Round the outside of a small motor runs a ring that holds 26 magnets and closes their magnetic circuit. It sits on an aluminium plate: the plate's 67 mm shoulder is the datum, and a 64.46 mm spigot, 4.5 mm long, stands forward from it, with 26 notches, 0.9 mm deep, in its front edge that take the magnets' ends. The magnets are arcs 6 mm wide and 10 mm long, 64.36 mm across their backs, and lie from 3.6 to 13.6 mm in front of the datum, with about 1 T at their faces. The fixed housing has a 67.5 mm bore and its floor is 16 mm in front of the datum. The ring turns at 800 rpm and carries up to 1.32 N m to the plate, without screws. Air is dry; yearly need is 1,200.

Iron is needed behind the magnets, and plain S235 carries flux well enough. The ring is turned from tube, which wastes little, and blackened against rust.

The wall is 1.3 mm. Half of each magnet's flux runs round through it: 1 T × 3 × 10 mm² over 1.3 × 14 mm² is about 1.65 T, close to where mild steel saturates. A thicker wall has no room, since the 67 mm outside already comes within 0.25 mm of the housing.

At 14 mm long, the ring covers the magnets and the spigot in one straight bore of 64.40 mm. The magnets bond in with 0.02 mm of glue all round, and the plate presses in with 0.06 mm of interference. Even on a rigid plate that stretches the ring by 0.06 / 64.4, or about 190 MPa, below the steel's 235 MPa yield. A 0.3 mm chamfer at the rear leads the plate in.

The model, in OpenSCAD:

```openscad
// Rotor rim. z = 0 is its front edge; its rear edge, at z = 14, meets the plate's shoulder.

$fn = 192;

EDGE = 0.3;  // edge break and lead-in
FRONT_EDGE = 0.2;
RIM_D = 67;
RIM_BORE = 64.4;
RIM_L = 14;

module half_section() {
    outside = RIM_D / 2;
    inside = RIM_BORE / 2;
    polygon([
        [outside - FRONT_EDGE, 0],
        [outside, FRONT_EDGE],
        [outside, RIM_L],
        [inside + EDGE, RIM_L],
        [inside, RIM_L - EDGE],
        [inside, FRONT_EDGE],
        [inside + FRONT_EDGE, 0]
    ]);
}

module rim() {
    rotate_extrude() half_section();
}

rim();
```
